For the second stroke of a lever corkscrew, this hinged strut section stands on the bottle's rim, whose lip is 27 to 30 mm across with an 18.5 mm bore. Take the Ø2.8 hinge pin as datum, x towards the free end and y away from the bottle: the joint's cheeks are 7.2 mm apart, a fixed bridge at y = 3.5 covers x = −8 to −1.5 and must stop this part in line, the handle's lug sweeps a 25.5 mm radius about (−31.5, −5), and a return spring 4.1 mm wide and 4.1 mm across sits on the pin, with a 1.8 mm wide loop that must reach out to the bridge's edge. The rim pushes with 400 N at (23, −7.2) towards (−31.5, −5); folded, the part closes over an 8 mm worm coil, and 300,000 are made a year.

The push passes 6.3 mm from the pin, so it turns this section against the bridge. I let the neck's tail take that, at x = −4.4: 400 × 6.3 / 4.4 = 570 N. A longer tail would lower the force but come nearer the handle's lug.

The part is a channel of 1.2 mm 16MnCr5, blanked, formed, trimmed, pierced, case-hardened and plated. Its neck is 6.8 mm wide, with 0.2 mm play on each side, and leaves 4.4 mm inside for the spring. A 4.6 x 2.2 mm window lets the loop out. Two rounded steps widen the channel to 11 mm, or 8.6 mm inside, so that it shuts over the coil.

The ledge at x = 23 is 6.4 mm deep between corners. Beyond it a rounded tongue lies outside the lip and keeps the ledge from sliding inward; it is also the thumb's grip for opening. The 3.0 mm hole turns freely on the pin.

The model, in CadQuery:

```python
"""Lower fulcrum."""

from math import acos, cos, radians, sin, tan
import cadquery as cq

HINGE_AT = cq.Vector(31.5, 5)
HOLE_D = 3
PLAY = 0.2
FULCRUM_W = 9.6
FULCRUM_T = 1.2
CHEEK_Z = FULCRUM_W / 2 - FULCRUM_T
BRIDGE_Y = 8.5  # underside of the fixed bridge; like HINGE_AT, measured from the centre of the lug's sweep
CHANNEL_DEPTH = 13
NECK_W, NECK_R = 2 * (CHEEK_Z - PLAY), 2
NECK_Y = BRIDGE_Y - HINGE_AT.y  # the neck stops under the bridge, so that both sections stand as one strut
NECK_END = -4.4  # it clears the handle's lug at every angle of the hinge
SHOULDER_X, SHOULDER_RADII = 2.8, (1.2, 2.4)
BOOT_W, BOOT_R, BOOT_SLOPE = 11, 3.3, -9  # wide enough to shut over the worm
BOOT_X = (-9, 37)  # the channel before it is trimmed
SECOND_LEDGE = cq.Vector(23, -7.2)
LOWER_OUTLINE = [
    (NECK_END, 6, 0), (NECK_END, 0, 1), (-1.6, -2.6, 2.6), (10.4, -3.8, 27),  # neck
    (SECOND_LEDGE.x, -10.9, 1), (SECOND_LEDGE.x, -4.5, 1.2),
    (32.3, -4.5, 1.2), (32.3, -2.6, 0.6), (36, -2.6, 0), (36, 6, 0)]  # tongue, which lies outside the bottle's lip
TONGUE_ROOT, TONGUE_TIP = (32.7, 4.4, 0.6), (36.4, 0, 5)  # seen on the web
WINDOW_L, WINDOW_W = 4.6, 2.2  # the spring's loop passes through the neck


def outline(workplane, corners):
    """The closed wire through a list of corners (x, y, radius)."""
    for i, (x, y, r) in enumerate(corners):
        corner = cq.Vector(x, y)
        back = (cq.Vector(*corners[i - 1][:2]) - corner).normalized()
        ahead = (cq.Vector(*corners[(i + 1) % len(corners)][:2]) - corner).normalized()
        half_angle = back.getAngle(ahead) / 2
        start = corner + back * (r / tan(half_angle))
        if i == 0:
            workplane = workplane.moveTo(start.x, start.y)
        else:
            workplane = workplane.lineTo(start.x, start.y)
        if r > 0:
            middle = corner + (back + ahead).normalized() * (r / sin(half_angle) - r)
            end = corner + ahead * (r / tan(half_angle))
            workplane = workplane.threePointArc((middle.x, middle.y), (end.x, end.y))
    return workplane.close()


def both_sides(corners, middle):
    """The corners of one half, and back along the other half."""
    return corners + [(x, 2 * middle - y, r) for x, y, r in reversed(corners)]


def joggle(start, rise, radii, inset):
    """Points on two arcs that step a sheet out by rise, drawn inset below its outer face."""
    angle = acos(1 - rise / sum(radii))
    r1, r2 = radii[0] + inset, radii[1] - inset
    x, y = start[0], start[1] - inset
    hollow = [(x + r1 * sin(a), y + r1 * (1 - cos(a))) for a in (angle * k / 4 for k in range(5))]
    x, y = hollow[-1]
    crest = [(x + r2 * (sin(angle) - sin(a)), y + r2 * (cos(a) - cos(angle)))
             for a in (angle * (1 - k / 4) for k in range(5))]
    return hollow, crest


def channel(x, top, half, radius):
    """A full section of the fulcrum, across X."""
    corners = both_sides([(-CHANNEL_DEPTH, -half, 0), (top, -half, radius)], 0)
    return outline(cq.Workplane("YZ", origin=(x, 0, 0)), corners).val()


def lower_form(inset):
    """The untrimmed lower fulcrum as a full body: its outside at inset 0, its inside at one thickness."""
    top, half = NECK_Y - inset, NECK_W / 2 - inset
    neck = [channel(x, top, half, r - inset) for x, r in ((BOOT_X[0], NECK_R), (0, NECK_R), (SHOULDER_X, BOOT_R))]
    step = joggle((SHOULDER_X, NECK_W / 2), (BOOT_W - NECK_W) / 2, SHOULDER_RADII, inset)
    shoulder = [[channel(x, top, y, BOOT_R - inset) for x, y in arc] for arc in step]
    boot = shoulder[-1][-1]
    length, slope = BOOT_X[1] - SHOULDER_X, radians(BOOT_SLOPE)
    boot_end = boot.translate(cq.Vector(length * cos(slope), length * sin(slope), 0))

    form = cq.Workplane(obj=cq.Solid.makeLoft(neck, True))
    for sections in shoulder:
        form = form.union(cq.Workplane(obj=cq.Solid.makeLoft(sections)))
    return form.union(cq.Workplane(obj=cq.Solid.makeLoft([boot, boot_end])))


side = outline(cq.Workplane("XY"), LOWER_OUTLINE).extrude(FULCRUM_W, both=True)
web = outline(
    cq.Workplane("XZ"),
    [TONGUE_TIP] + both_sides([TONGUE_ROOT, (TONGUE_ROOT[0], FULCRUM_W, 0), (BOOT_X[0], FULCRUM_W, 0)], 0),
).extrude(CHANNEL_DEPTH, both=True)
window = cq.Workplane("XY").box(WINDOW_L, 2 * CHANNEL_DEPTH, WINDOW_W).edges("|Y").fillet(FULCRUM_T / 2)
hole = cq.Workplane("XY").circle(HOLE_D / 2).extrude(FULCRUM_W, both=True)

result = (
    lower_form(0)
    .cut(lower_form(FULCRUM_T))
    .intersect(side)
    .intersect(web)
    .cut(window)
    .cut(hole)
)
```
